A gauge tube plugs into its electronics by six thin pins, and a technician changes it on site. This part protects the pins and guides the tube home. Distances run back from the step on the tube's header where the part seats.

- **Header:** nickel-plated Kovar, with a round seat of 18.55 mm diameter from 0 to 3 mm.
- **Pins:** tips at 10 mm, all within a 14 mm circle.
- **Socket, when home:** 18.4 mm in diameter, front face at 6.3 mm. Its full-height key is 4 mm wide, reaches 11.3 mm from the axis and lies opposite the middle filament pin.
- **Circuit board:** its face is at 18.3 mm; do not touch it.
- **Wrong angle:** the tube must stop on the key before the case screws catch, 6.9 mm before home. The pins enter at 4.1 mm.
- **Assembly:** a plate with a 26 mm hole passes over the part.
- **Conditions:** air, 200 °C bakes, 50 g knocks.
- **Quantity:** 3,000 a year.

The guard has to find the socket before the pins do, and before any screw can pull. At 17 mm long it reaches 7 mm past the pin tips and meets the socket 10.7 mm before home. A wrongly turned tube therefore stops on the key with the screws still 3.8 mm short of their threads. The board stays 1.3 mm away.

I turn it from 304L tube, which stands the bake and can be spot welded to the header. The wall is 0.8 mm. At about 6 g, its own mass loads the welds with 0.006 x 9.81 x 50 = 3 N in a 50 g knock.

One bore of 18.6 mm serves both ends: it fits the header's seat and runs over the socket with 0.2 mm of play. The mouth flares to 20 mm inside over its last millimetre, to catch a socket that is off centre.

The milled keyway is 4.2 mm wide. It ends 13.6 mm from the mouth, so the ring round the header stays closed.

The part in FreeCAD (millimetres):

```python
"""Pin guard. The mouth is at z = 0 and the end on the header's step, the brief's datum, at z = 17."""

import FreeCAD as App
import Part
from FreeCAD import Vector

EDGE = 0.1
GUARD_BORE = 18.6
GUARD_L = 17
GUARD_WALL = 0.8
FLARE_L = 1
FLARE = 0.7
SOCKET_PLAY = 0.2
KEY_W = 4
KEYWAY_L = 11.5

r = GUARD_BORE / 2
inside = [(r, GUARD_L), (r, FLARE_L), (r + FLARE, 0)]
outside = [(x + GUARD_WALL, z) for x, z in reversed(inside)]
chamfered = [(r + 2 * EDGE, GUARD_L), (r, GUARD_L - 2 * EDGE)]
points = [Vector(x, 0, z) for x, z in chamfered + inside[1:] + outside]
profile = Part.Face(Part.makePolygon(points + points[:1]))
guard = profile.revolve(Vector(0, 0, 0), Vector(0, 0, 1), 360)

# Round-topped keyway, open at the bottom, through the +y wall only
w = (KEY_W + SOCKET_PLAY) / 2
bottom_left = Vector(-w, 0, -KEYWAY_L)
top_left = Vector(-w, 0, KEYWAY_L)
top_right = Vector(w, 0, KEYWAY_L)
bottom_right = Vector(w, 0, -KEYWAY_L)
slot = Part.Wire([
    Part.LineSegment(bottom_left, top_left).toShape(),
    Part.Arc(top_left, Vector(0, 0, KEYWAY_L + w), top_right).toShape(),
    Part.LineSegment(top_right, bottom_right).toShape(),
    Part.LineSegment(bottom_right, bottom_left).toShape(),
])
keyway = Part.Face(slot).extrude(Vector(0, GUARD_BORE, 0))

result = guard.cut(keyway)
Part.show(result)
```
